- Gives a small robot grip on hard floors, packed earth and short grass.
- Datum: the wheel's middle plane and axle.
- Rim: 60 mm diameter, 35 mm wide, with a groove on each side from 11.5 to 15.5 mm off the middle, 56 mm diameter at its bottom. The tyre is glued there.
- The axle runs 43 mm above the ground.
- The robot's side wall stands 20 mm from the middle plane.
- A foam ring, shaped to suit, fills the inside and carries the weight.
- Per wheel: 40 N upward. When the robot turns on the spot the tread skids under 25 N sideways and 20 N forward.
- Dry use, 5 to 35 °C.
- Yearly need: 8,000.

The tyre has to go over a 60 mm edge and settle in a 56 mm groove. That is a 7% stretch, which natural rubber takes easily. It also resists tearing when the tread skids.

Foam carries the weight, so the wall is only 2.2 mm thick and follows the ground. The tyre is 36 mm wide, which leaves 2 mm to the robot's side.

Grip on earth comes from nine staggered rows of twenty conical spikes, each 3 mm high, 3.2 mm at the root and 1.3 mm at the tip. Over the spikes the tyre measures 86 mm, as the axle height requires.

The spikes point outward all round, so a two-part mould would trap them. It has two sidewall plates and four tread segments. Even so, the outermost spikes in a segment stand at least 36° off its pull, more than their 18° taper, and the rubber has to spring free. The finished tyre is stripped off its core the same way.

CAD program (CadQuery, mm):

```python
"""Tyre."""

import math
import cadquery as cq

TYRE_D = 86  # over the spikes
RIM_D = 60
RIM_R = RIM_D / 2
SEAT_R, SEAT_FROM, SEAT_TO = 28, 11.5, 15.5  # bead grooves
BEAD_RIB_R = 29.5
GROOVE_DRAFT = 0.2
TYRE_W = 36
SPIKE_H, SPIKE_ROOT_D, SPIKE_TIP_D = 3, 3.2, 1.3
SPIKES, SPIKE_ROWS, SPIKE_ROW_ANGLE = 20, 9, 5.3
CROWN_R = TYRE_D / 2 - SPIKE_H
CROWN_BAND = 1.9  # half the width of the straight crown; beyond it the tread is spherical
SHOULDER_Z = 16.4
SIDEWALL = [(36.6, 17.3), (36, 17.9), (35.4, 17.7)]  # the ridge below the shoulder
SIDEWALL_WIDEST_R, SIDEWALL_FOOT_Z = 33.5, 17.2
CROWN_SEAM_W, CROWN_SEAM_H = 0.6, 0.25
TYRE_WALL = 2.2
LINER_Z, LINER = 14.2, [(33.6, 15.7), (31.3, 14.2), (30.5, SEAT_FROM + GROOVE_DRAFT)]
BEAD_GROOVE = [(RIM_R, SEAT_TO + GROOVE_DRAFT), (SEAT_R, SEAT_TO), (SEAT_R, SEAT_FROM + GROOVE_DRAFT), (BEAD_RIB_R, SEAT_FROM)]


def tread_point(z, depth=0):
    """The (radius, z) of the tread's curve, or of the curve that lies depth below it."""
    return (math.sqrt((CROWN_R - depth) ** 2 - (z - CROWN_BAND) ** 2), z)


def spike_tips():
    """Staggered rows, each spike square to the tread."""
    places = []
    for row in range(-(SPIKE_ROWS // 2), SPIKE_ROWS // 2 + 1):
        side = (row > 0) - (row < 0)
        lean = (row - side / 2) * SPIKE_ROW_ANGLE
        tip = cq.Location((0, 0, 0), (0, 1, 0), 90 - lean) * cq.Location((0, 0, TYRE_D / 2))
        places += [
            cq.Location((0, 0, side * CROWN_BAND), (0, 0, 1), (k + row % 2 / 2 + 0.25) * 360 / SPIKES) * tip
            for k in range(SPIKES)
        ]
    return places


# one half of the tyre, from the middle of the crown round the bead to the liner
tyre = (
    cq.Workplane("XZ")
    .moveTo(CROWN_R, 0)
    .lineTo(*tread_point(CROWN_BAND))
    .threePointArc(tread_point(SHOULDER_Z / 2), tread_point(SHOULDER_Z))
    .polyline(SIDEWALL, includeCurrent=True)
    .threePointArc((SIDEWALL_WIDEST_R, TYRE_W / 2), (RIM_R, SIDEWALL_FOOT_Z))
    .polyline([*BEAD_GROOVE, LINER[2], LINER[1]], includeCurrent=True)
    .threePointArc(LINER[0], tread_point(LINER_Z, TYRE_WALL))
    .threePointArc(tread_point(LINER_Z / 2, TYRE_WALL), tread_point(CROWN_BAND, TYRE_WALL))
    .lineTo(CROWN_R - TYRE_WALL, 0)
    .close()
    .revolve(360, (0, 0, 0), (0, 1, 0))
    .mirror("XY", union=True)
)

crown_seam = (
    cq.Workplane("XY")
    .circle(CROWN_R + CROWN_SEAM_H)
    .circle(CROWN_R - CROWN_SEAM_H)
    .extrude(CROWN_SEAM_W / 2, both=True)
)
tyre = tyre.union(crown_seam)

sunk = 1.1  # each cone starts inside the tread
spike = cq.Solid.makeCone(
    (SPIKE_TIP_D + (SPIKE_ROOT_D - SPIKE_TIP_D) * sunk) / 2,
    SPIKE_TIP_D / 2,
    SPIKE_H * sunk,
    pnt=cq.Vector(0, 0, -SPIKE_H * sunk),
)
spikes = cq.Workplane("XY").newObject([spike.moved(place) for place in spike_tips()])

result = tyre.union(spikes)
```
